At the end of a manipulator's forearm a spindle turns about an upright axis and carries the load below. Design the housing for its bearings; one per machine, 60 a year.

Heights are from the outer face of the lower bearing. Two tapered roller bearings, 45 × 85 × 20.75 mm, sit back to back, 157 mm over their outer faces. Beyond each comes an 85 mm lip seal, 8 mm wide, with a 2 mm gap. The forearm is a rectangular steel tube, 76.2 mm wide and 127 mm high with a 4.76 mm wall. Its top is at 122 mm, and its end can be shaped to suit. A 16 mm thick stop lug must stand on the housing's side from 149 mm up.

The spindle's shoulder lies at -12 mm and a brake disc at 176.5 mm, on a 96 mm hub whose underside is at 169 mm. The load is 1.6 kN down with 0.7 kN m of tipping, doubled in an emergency stop. The bearings are regreased in place.

The housing is welded to the forearm, and welding pulls a bore out of true. So it is turned from S355 tube first, and the bearing seat is cut afterwards in one pass, square to the forearm's other end.

A bore that runs right through has no shoulders. Two grooves, 88.5 mm across, take circlips instead, and each bearing cup backs onto one of them. The seat is 84.96 mm, a light press for the 85 mm cups and for the seals.

The bearings' load centres lie about 2.5 mm inside their outer faces, so tipping loads each with 0.7/0.152 = 4.6 kN, or 9.2 kN in a hard stop. The 104 mm outside leaves a 9.5 mm wall, thicker than the forearm's, which is coped to fit round it. From 126 mm up, above the forearm, the outside drops to 101 mm, and the stop lug is welded there.

The length runs from -10 to 167 mm, which covers both seals and clears shoulder and hub by 2 mm each. An M6 thread at mid-height, 75° round from the forearm, takes the grease nipple. The space between the bearings holds about 0.47 litres and must be packed with grease at assembly, or what the nipple takes won't reach them.

CAD program (build123d, mm):

```python
"""Wrist housing; the forearm runs off toward +x."""

import math
from collections import namedtuple
from build123d import *

DOWN = (0, 0, -1)
PITCH = {3: 0.5, 4: 0.7, 5: 0.8, 6: 1, 8: 1.25, 10: 1.5, 12: 1.75, 16: 2, 20: 2.5}
RUN_OUT = 3  # pitches that a tap drill goes past a blind thread
POINT = 0.3  # length of a drill's point, in diameters
Holes = namedtuple("Holes", "d at depth way pitch blind")
Round = namedtuple("Round", "outer bore grooves edge", defaults=((), (), 0.5))  # steps and grooves: (diameter, from z, to z)
Swivel = namedtuple("Swivel", "name bore outside width cone cup land seal spread sleeve pitch lock")
Lock = namedtuple("Lock", "size nut high notch washer t tab")  # KM nut and MB washer to ISO 2982; notch and tab: (width, depth)
Circlip = namedtuple("Circlip", "bore t wide root groove")  # DIN 472: the ring's thickness and greatest width, the groove's diameter and width


def tapped(d, at, depth, way=DOWN, blind=True, pitch=None):
    return Holes(d, at, depth, way, pitch or PITCH[d], blind)


def drill_size(holes):
    """The stock drill for these holes, or for their thread."""
    core = holes.d - holes.pitch
    return core if not holes.pitch else round(core, 1) if core < 13 else round(2 * core) / 2


def polar(r, angle, z=0):
    return (r * math.cos(math.radians(angle)), r * math.sin(math.radians(angle)), z)


A4 = Swivel("30209", 45, 85, 20.75, 19, 16, 60, 8, 157, 29, 1.5, Lock(9, 65, 10, (6, 2.5), 69, 1.25, (6, 2.5)))
SEAT_GRIP = 0.04
CUP_CLIP = Circlip(85, 3, 7.2, 88.5, 3.15)
SEAL_GAP = 2


def clip_grooves(clip, low, high):
    """Grooves for two circlips whose outer faces, on which the bearings stand, are at low and high."""
    return [(clip.root, low + clip.t - clip.groove, low + clip.t), (clip.root, high - clip.t, high - clip.t + clip.groove)]


WRIST_D, WRIST_SHOULDER = 104, -122
WRIST_ENDS = (-A4.seal - SEAL_GAP, A4.spread + A4.seal + SEAL_GAP)
WRIST_SHAPE = Round([(WRIST_D, WRIST_ENDS[0], 4 - WRIST_SHOULDER), (WRIST_D - 3, 4 - WRIST_SHOULDER, WRIST_ENDS[1])], [(A4.outside - SEAT_GRIP, *WRIST_ENDS)],
                    clip_grooves(CUP_CLIP, A4.width, A4.spread - A4.width), 1)
WRIST_GREASE_ANGLE = -75
WRIST_GREASE_TAP = tapped(6, [polar(WRIST_D / 2, WRIST_GREASE_ANGLE, A4.spread / 2)], 16, polar(-1, WRIST_GREASE_ANGLE), False)
ON_FLOOR = (Align.CENTER, Align.CENTER, Align.MIN)


def facing(at, way):
    """A place whose z points along way."""
    return Plane(origin=at, z_dir=way).location


def drill(*sets):
    """Cuts the listed holes; threads are plain at their major diameter, and blind holes end in the drill's point."""
    for holes in sets:
        core, deep = drill_size(holes), holes.depth + RUN_OUT * holes.pitch
        with Locations(*[facing(at, holes.way) for at in holes.at]):
            Cylinder(holes.d / 2, holes.depth, align=ON_FLOOR, mode=Mode.SUBTRACT)
            if holes.blind:
                Cylinder(core / 2, deep, align=ON_FLOOR, mode=Mode.SUBTRACT)
                with Locations((0, 0, deep)):
                    Cone(core / 2, 0, POINT * core, align=ON_FLOOR, mode=Mode.SUBTRACT)


def flank(steps, edge, out):
    """(r, z) along stepped cylinders with each outside corner chamfered; out is 1 on a shaft, -1 in a bore."""
    points = []
    for k, (d, start, end) in enumerate(steps):
        for z, way, other in ((start, 1, k - 1), (end, -1, k + 1)):
            rise = out * (d - steps[other][0]) / 2 if 0 <= other < len(steps) else 2 * edge
            c = min(edge, rise / 2)
            points += ([(d / 2 - out * c, z), (d / 2, z + way * c)] if c > 0 else [(d / 2, z)])[::way]
    return points


def groove_is_inside(shape, groove):
    root, start, _ = groove
    bore = [d for d, a, b in shape.bore if a <= start < b]
    return bool(bore) and root - bore[0] < next(d for d, a, b in shape.outer if a <= start < b) - root


def half_section(shape):
    """The section that a turned piece is revolved from; without an outside, that of its bore."""
    outer = flank(shape.outer, shape.edge, 1) if shape.outer else flank(shape.bore, shape.edge, -1)
    inner = flank(shape.bore, min(shape.edge, 1), -1) if shape.outer and shape.bore else [(0, outer[0][1]), (0, outer[-1][1])]
    with BuildSketch(Plane.XZ) as section:
        Polygon(*outer, *inner[::-1], align=None)
        for groove in shape.grooves:
            root, start, end = groove
            with Locations((root / 2, start)):
                Rectangle(10, end - start, align=(Align.MAX if groove_is_inside(shape, groove) else Align.MIN, Align.MIN), mode=Mode.SUBTRACT)
    return section.sketch


def turned(shape, *holes):
    with BuildPart() as piece:
        revolve(half_section(shape), Axis.Z)
        drill(*holes)
    return piece.part


result = turned(WRIST_SHAPE, WRIST_GREASE_TAP)
```
